- Holds one camera upright at a window in a mobile robot's housing. Each robot has one stereo camera and two depth cameras, and one design should suit both kinds.
- Datum: the housing floor's top, in the plane of the camera's back.
- Floor: two M4 threads, 45 mm apart, 20 mm behind the datum plane.
- Stereo camera: 175 × 30 × 33 mm, about 0.16 kg, axis 50.5 mm up.
- Depth camera: 90 × 25 × 25 mm, about 0.07 kg, axis 40.5 mm up.
- Both have two M3 threads in the back, 45 mm apart on the axis, and a 4 mm cable that leaves the back 45.5 mm up.
- The robot brakes at 2.5 m/s²; the view must not shift.
- 60 a year, indoors.

Two faces at right angles, floor and camera back, call for a simple angle. One bend in laser-cut 2 mm 5052-H32 makes it.

The foot is 30 mm deep and 70 mm wide, with two 4.5 mm holes for the M4 screws. The width leaves 10 mm of metal outside each hole. Braking puts well under 1 N on the camera, so 2 mm is chosen for stiffness and handling, not strength.

The upright is 62 mm high and has two rows of 3.4 mm holes, at 40.5 and 50.5 mm. Each kind of camera uses its own row, so one part number covers all three places. The rows are 10 mm apart, which leaves 6.6 mm between the holes.

Both cables leave at the same height, midway between the rows. One 16 mm hole there serves either camera. The part is tumbled to break its edges and left bare, since it stays inside.

The part in OpenSCAD (millimetres):

```openscad
// Camera bracket. The camera's back lies on y = 0; one row of holes for each kind of camera

$fn = 96;
eps = 0.01;

// clearance holes
CLEAR_3 = 3.4;
CLEAR_4 = 4.5;
COVER_T = 2;
TRIM_T = 1.5;
BEND_R = 2;  // inside radius
BASE_TOP = 257;
NECK_BAR_H = 15;
NECK_POST_L = 16;
LID_T = TRIM_T;
LID_TOP = BASE_TOP + NECK_BAR_H + NECK_POST_L + LID_T;
SHELL_BOTTOM = LID_TOP + NECK_POST_L;
SHELL_FLOOR_Z = SHELL_BOTTOM + COVER_T;
STEREO_Z = 358;
DEPTH_Z = 348;
CAMERA_SCREWS = 45;
BRACKET_W = 70;
BRACKET_H = 62;
BRACKET_FOOT = 30;
BRACKET_SCREW = 20;
SIDES = [-1, 1];

t = COVER_T;
edge = BEND_R + t;  // from the sharp outside corner to where the bend begins

// Points of the bend at radius r, from angle a to angle b.
function bend(r, a, b, steps = $fn / 4) =
    [for (i = [0 : steps])
        let (angle = a + (b - a) * i / steps)
        [edge + r * cos(angle), edge + r * sin(angle)]];

// The bent sheet from the side: foot along x, back along y.
module profile() {
    polygon(concat(
        [[BRACKET_FOOT, 0], [BRACKET_FOOT, t]],
        bend(BEND_R, 270, 180),
        [[t, BRACKET_H], [0, BRACKET_H]],
        bend(BEND_R + t, 180, 270)
    ));
}

// A hole through the foot.
module foot_hole(d, x, y) {
    translate([x, y, -eps])
        cylinder(d = d, h = t + 2 * eps);
}

// A hole through the upright back.
module back_hole(d, x, z) {
    translate([x, -eps, z])
        rotate([-90, 0, 0])
            cylinder(d = d, h = t + 2 * eps);
}

difference() {
    translate([-BRACKET_W / 2, 0, 0])
        rotate([90, 0, 90])
            linear_extrude(height = BRACKET_W)
                profile();

    for (s = SIDES) {
        foot_hole(CLEAR_4, s * CAMERA_SCREWS / 2, BRACKET_SCREW);
        for (z = [STEREO_Z, DEPTH_Z])
            back_hole(CLEAR_3, s * CAMERA_SCREWS / 2, z - SHELL_FLOOR_Z);
    }
    back_hole(16, 0, (STEREO_Z + DEPTH_Z) / 2 - SHELL_FLOOR_Z);
}
```
